On the left flank of a warehouse truck, seen from its front, a plastic corner panel ends short of the mast and leaves the rail and its cables open. Cover that gap. Lengths run forward from the mast rail's rear face; heights are from the floor.

- The plastic panel's outer face is the flank plane. It ends at 118. Panel and steel frame behind it are 6 thick together, with 6.6 holes at 151 and 186, at heights 295 and 930.
- The rail's outer face is 17 inside the flank plane.
- Above 1,003 a mast cover lies in the flank plane, back to the rail's rear face.
- A screwed-on plate, 210 long and 154 high, sits on the flank with its centre at 246, height 390.
- The skirt below ends at 183.
- Nothing to undo or catch on from outside; hands reach the frame's inside.

300 a year.

"Nothing to undo from outside" rules out screws through the face. The panel is 1.9 mm DC01 with four M5 studs pressed in flush. They pass the plastic and the frame, and their nuts go on from inside, each over a washer of 10 outside, because an M5 nut hardly covers a 6.6 hole.

It lies on the flank plane from the rail's rear face to 228 forward, so it overlaps the plastic by 110. Behind that the sheet spans free over the rail, and its rear edge would be sharp and limp. I bend it in by 17.4, measured over the outside, so it ends 1.5 short of the rail, which backs it against a knock.

The panel runs from 186 up to 1,057 at the rear, and overlaps the mast cover by 54. The bent-in edge stops at 1,000, because the mast cover fills that place above. The top slopes down toward the front and ends in a 42 radius. Left sharp, the upper rear corner, of 75 degrees, and the lower front one would catch a sleeve or a leg, so both have a 10 radius. A notch in the front edge leaves 1 mm round the screwed-on plate. Laser, one bend and powder coat finish it.

The part in build123d (millimetres):

```python
"""Side panel left.

x runs across the truck from its middle, with the flank plane at -390; y runs rearward, with the mast rail's rear face at -103.7; z runs up from the floor.
"""

from build123d import *

GAUGE_14 = 1.9
UP = (0, 0, 1)
AFT = (0, 1, 0)
RIGHT = (1, 0, 0)
SIDE_X = 390
BULKHEAD_SHOULDER = 1000
RAIL_W = 114.3
OUTER_X = 373
OUTER_FRONT = -218
OUTER_REAR = OUTER_FRONT + RAIL_W
COVER_Z0 = 186
PANEL_FRONT, PANEL_KNEE, PANEL_PEAK = -332, 1001, 1061
PANEL_STUDS = [(y, z) for y in (-290, -255) for z in (295, 930)]
CHARGER_Y, CHARGER_Z, CHARGER_W, CHARGER_H = -350, 390, 210, 154


def outline(points):
    """A closed sketch; a point's third number is its corner radius."""
    if sum(a[0] * b[1] - b[0] * a[1] for a, b in zip(points, points[1:] + points[:1])) < 0:
        points = points[::-1]
    with BuildSketch() as shape:
        Polygon(*[p[:2] for p in points], align=None)
        for x, y, radius in (p for p in points if len(p) == 3 and p[2]):
            fillet(shape.vertices().sort_by_distance((x, y, 0))[0], radius)
    return shape.sketch


def oblong(x0, x1, y0, y1, radius=0):
    return outline([(x0, y0, radius), (x1, y0, radius), (x1, y1, radius), (x0, y1, radius)])


def inset(path, depth):
    """The path moved to its left, by one depth or one for each leg."""
    depths = depth if isinstance(depth, (list, tuple)) else [depth] * (len(path) - 1)
    ways = [(Vector(*b[:2]) - Vector(*a[:2])).normalized() for a, b in zip(path, path[1:])]
    normals = [Vector(-w.Y, w.X) for w in ways]
    moved = [Vector(*path[0][:2]) + normals[0] * depths[0]]
    for point, m, n, d, e in zip(path[1:], normals, normals[1:], depths, depths[1:]):
        turn = m.X * n.Y - m.Y * n.X
        step = Vector(d * n.Y - e * m.Y, e * m.X - d * n.X) / turn if abs(turn) > 1e-9 else m * d
        moved.append(Vector(*point[:2]) + step)
    moved.append(Vector(*path[-1][:2]) + normals[-1] * depths[-1])
    return [(p.X, p.Y) for p in moved]


def strip(path, thickness, radius):
    """The section of a bent sheet. The path is its outside and turns left; radius: inside, one or one for each bend."""
    radii = [0, *(radius if isinstance(radius, (list, tuple)) else [radius] * (len(path) - 2)), 0]
    outside = [(*p[:2], r and r + thickness) for p, r in zip(path, radii)]
    inside = [(*p, r) for p, r in zip(inset(path, thickness), radii)]
    return outline(outside + inside[::-1])


def seat(x, y, z, way=UP):
    """A place whose z axis points along way."""
    return Location(Plane((x, y, z), x_dir=AFT if abs(way[0]) == 1 else UP if way[0] else RIGHT, z_dir=way))


def rod(diameter, z0, z1, places=((0, 0),), mode=Mode.ADD):
    with Locations(*places):
        with Locations((0, 0, (z0 + z1) / 2)):
            Cylinder(diameter / 2, abs(z1 - z0), mode=mode)


def block(x0, x1, y0, y1, z0, z1, mode=Mode.ADD):
    with Locations(((x0 + x1) / 2, (y0 + y1) / 2, (z0 + z1) / 2)):
        Box(abs(x1 - x0), abs(y1 - y0), abs(z1 - z0), mode=mode)


def pierce(diameter, places, depth):
    """Holes through one wall, from places on its outside."""
    rod(diameter, -depth - 0.5, 0.5, places, Mode.SUBTRACT)


def make_side_panel_right():
    x, radius = SIDE_X + GAUGE_14, 2
    with BuildPart() as panel:  # the rear edge turns in to the rail, which backs it
        extrude(Plane.XY.offset(COVER_Z0) * strip([(x, PANEL_FRONT), (x, OUTER_REAR), (OUTER_X + 1.5, OUTER_REAR)], GAUGE_14, radius), PANEL_PEAK - COVER_Z0)
        extrude(Plane.YZ * outline([(OUTER_REAR, PANEL_PEAK), (PANEL_FRONT, PANEL_KNEE, 42), (PANEL_FRONT, COVER_Z0), (OUTER_REAR, COVER_Z0)]), 400, mode=Mode.INTERSECT)
        block(0, 400, OUTER_REAR - radius - GAUGE_14, 0, BULKHEAD_SHOULDER, PANEL_PEAK, Mode.SUBTRACT)
        for y, z in ((OUTER_REAR, PANEL_PEAK), (PANEL_FRONT, COVER_Z0)):  # sharp, these corners would catch a sleeve or a leg
            fillet(panel.edges().filter_by(Axis.X).sort_by_distance((x, y, z))[0], 10)
        room = oblong(-CHARGER_W / 2 - 1, CHARGER_W / 2 + 1, -CHARGER_H / 2 - 1, CHARGER_H / 2 + 1, 3)
        extrude(Plane.YZ * Pos(CHARGER_Y, CHARGER_Z) * room, 400, mode=Mode.SUBTRACT)
        pierce(5, [seat(x, y, z, RIGHT) for y, z in PANEL_STUDS], GAUGE_14)
    return panel.part


with BuildPart() as panel:
    add(mirror(make_side_panel_right(), Plane.YZ, mode=Mode.PRIVATE))

result = panel.part
```
